A welding machine's hollow base has a hand hole in its rear wall, and we need the cover that closes it and carries a small junction board out with it for wiring. The opening is 160 x 88 mm in an 8 mm wall that is 113 mm high; measured from the opening's centre, the wall has M6 threads at 92 mm to each side and 35 mm up and down. The board, 150 x 80 mm, sits centrally behind the cover on six stand-offs with M3 studs 6 mm long, at 0 and 70 mm to each side and 35 mm up and down. It carries only the board's weight and the pull of light cables, in a dusty workshop, and 40 are needed a year.

The cover must overlap the opening, yet stay within the wall's 113 mm. A plate of 204 x 104 mm does both: it laps the edge by 22 mm at the ends and 8 mm above and below.

It is laser-cut from 6 mm S235, then drilled in a jig, tapped and painted. The thickness comes from the stand-offs: their 6 mm studs find thread over their full length and do not stand out behind.

Four 6.6 mm holes match the wall's threads. The six holes for the stand-offs are drilled 2.5 mm and tapped M3; the model shows them as plain 3 mm holes. They lie 9 mm inside the opening's long edges, so the stand-offs and the board pass through with the cover in one piece. Corners are rounded to 4 mm.

The model, in FreeCAD:

```python
"""Board hatch. It carries the junction board out through the rear wall."""

import FreeCAD as App
import Part
from FreeCAD import Vector

CLEAR = {3: 3.4, 4: 4.5, 5: 5.5, 6: 6.6, 8: 9, 10: 11, 12: 13.5, 16: 17.5}


def grid_of(dx, dy, x=0, y=0):
    return [(x + i * dx / 2, y + j * dy / 2) for i in (-1, 1) for j in (-1, 1)]


def row_of(pitch, count, x=0, y=0):
    return [(x + (k - (count - 1) / 2) * pitch, y) for k in range(count)]


HATCH_L = 204
HATCH_W = 104
HATCH_T = 6
HATCH_SCREWS = grid_of(184, 70)
BOARD_HOLES = row_of(70, 3, y=-35) + row_of(70, 3, y=35)


def holes(points, d, depth):
    return [Part.makeCylinder(d / 2, depth, Vector(x, y, 0)) for x, y in points]


def hatch_plate():
    plate = Part.makeBox(HATCH_L, HATCH_W, HATCH_T, Vector(-HATCH_L / 2, -HATCH_W / 2, 0))
    corners = [e for e in plate.Edges if e.BoundBox.ZLength > HATCH_T / 2]
    plate = plate.makeFillet(4, corners)
    return plate.cut(holes(HATCH_SCREWS, CLEAR[6], HATCH_T))


hatch = hatch_plate()
hatch = hatch.cut(holes(BOARD_HOLES, 3, HATCH_T))

result = hatch
Part.show(result)
```
